The heavy pins of the loader arms pass through forks made of two 20 mm plates. The plates have cut holes of 80.3 mm, too rough to carry a pin. This piece lines each hole.

The pin has a diameter of 59.7 mm and may have 0.3 mm of play. A run-out groove for the grinding wheel takes up the first 3 mm of its shank under the head. Its head, 78 mm across, rests on the outer face of the piece. A small block also stands on that face to stop the pin from turning; it covers 33.5 to 53.5 mm from the pin's axis. On the inside, a cylinder eye or arm boss fills the fork, so nothing may stand out from the plate there.

A pin brings up to 225 kN, shared by the two plates, with shocks and grit. Needed: 480 a year.

The piece is a flanged ring, turned from thick S355 tube. The 80 mm spigot fills the plate's 20 mm and ends flush with its inner face, where a 3 mm chamfer leaves a groove for a weld that can be dressed flat.

The flange is 116 mm across, so the anti-rotation block, which ends 53.5 mm out, has 3.5 mm of flat left for its weld. It is 10 mm thick and lengthens the bore to 30 mm. Less the pin's 3 mm groove under the head and the 1 mm chamfer at the inner end, 26 mm are left, and half the pin load bears with 112,500 / (60 × 26) = 72 MPa, which suits a pin that does not turn in it.

The bore is 60 mm, finished before welding. A mandrel through both collars of a fork holds them in line while they are welded, so the finished fork need not go on a boring mill. The 0.3 mm of play covers what the weld still moves.

The model, in CadQuery:

```python
"""Long pin collar."""

import cadquery as cq

LEAD = 1  # lead-in chamfers
FRAME_T = 20
ARM_PIN = 60
COLLAR_D, COLLAR_FLANGE = 80, (116, 10)  # every fork has two weld-in collars, which are welded on a mandrel


def turned(profile):
    """A round piece about z from its (radius, height) corners."""
    return cq.Workplane("XZ").polyline(profile).close().revolve(360, (0, 0, 0), (0, 1, 0))


t = FRAME_T

r, spigot, bore, high = COLLAR_FLANGE[0] / 2, COLLAR_D / 2, ARM_PIN / 2, COLLAR_FLANGE[1]

result = turned([
    (bore + LEAD, high),
    (r - LEAD, high),
    (r, high - LEAD),
    (r, 0),
    (spigot, 0),
    (spigot, 3 - t),
    (spigot - 3, -t),
    (bore + LEAD, -t),
    (bore, LEAD - t),
    (bore, high - LEAD),
])
```
